Seal for the turning stem of a long-neck valve. It must hold 41 bar of drinking water at up to 80 °C, and a plumber must be able to cure a weep by tightening a nut above it.

Heights are from the floor of the box that it sits in.

- Stem: 10.0 mm diameter, smooth, makes quarter turns and does not rise.
- Box: 13.0 mm diameter, plain up to 6.5 mm, threaded above that.
- Floor: open to the stem through a 10.2 mm bore.
- On top: a brass washer 0.8 mm thick, pressed by a nut whose nose must enter the plain part by about 1 mm to be guided.
- The nut can follow down 1 mm more in service.
- It also steadies the upper end of the stem.
- 60,000 a year.

A single PTFE ring does both jobs. It slides easily on the stem, stands hot water, and flows sideways when pressed, so the nut above can renew the seal. A rubber O-ring would not answer to the nut in that way.

Pressed in place, the ring fills the box at 13 mm outside and is 4.74 mm high. With the 0.8 mm washer that makes about 5.5 mm, so 1 mm of the plain bore is left to guide the nut's nose and the ring never reaches the thread. Its bore is 9.96 mm, 0.04 mm under the stem; this is the elastic grip that seals.

The floor leaves only a 0.1 mm gap round the stem, too narrow for the PTFE to creep through easily. The ring is turned from PTFE tube and parted off taller than its pressed height, loose enough to drop in over the stem.

CAD program (CadQuery, mm):

```python
"""Packing."""

import cadquery as cq

PITCH = 1.0
NECK_THREAD = 14.0
NECK_CORE = NECK_THREAD - PITCH
SPRING_BACK = 0.04  # the part of the squeeze on the packing that stays elastic
BOX_DEPTH = 15.0
GLAND_GAP = 1.0
GLAND_L = 10.5
RING_T = 0.8
PACKING_H = BOX_DEPTH + GLAND_GAP - GLAND_L - RING_T
STEM_D = 10.0
outside = NECK_CORE
bore = STEM_D - SPRING_BACK
height = PACKING_H + SPRING_BACK

result = cq.Workplane("XY").circle(outside / 2).circle(bore / 2).extrude(height)
```
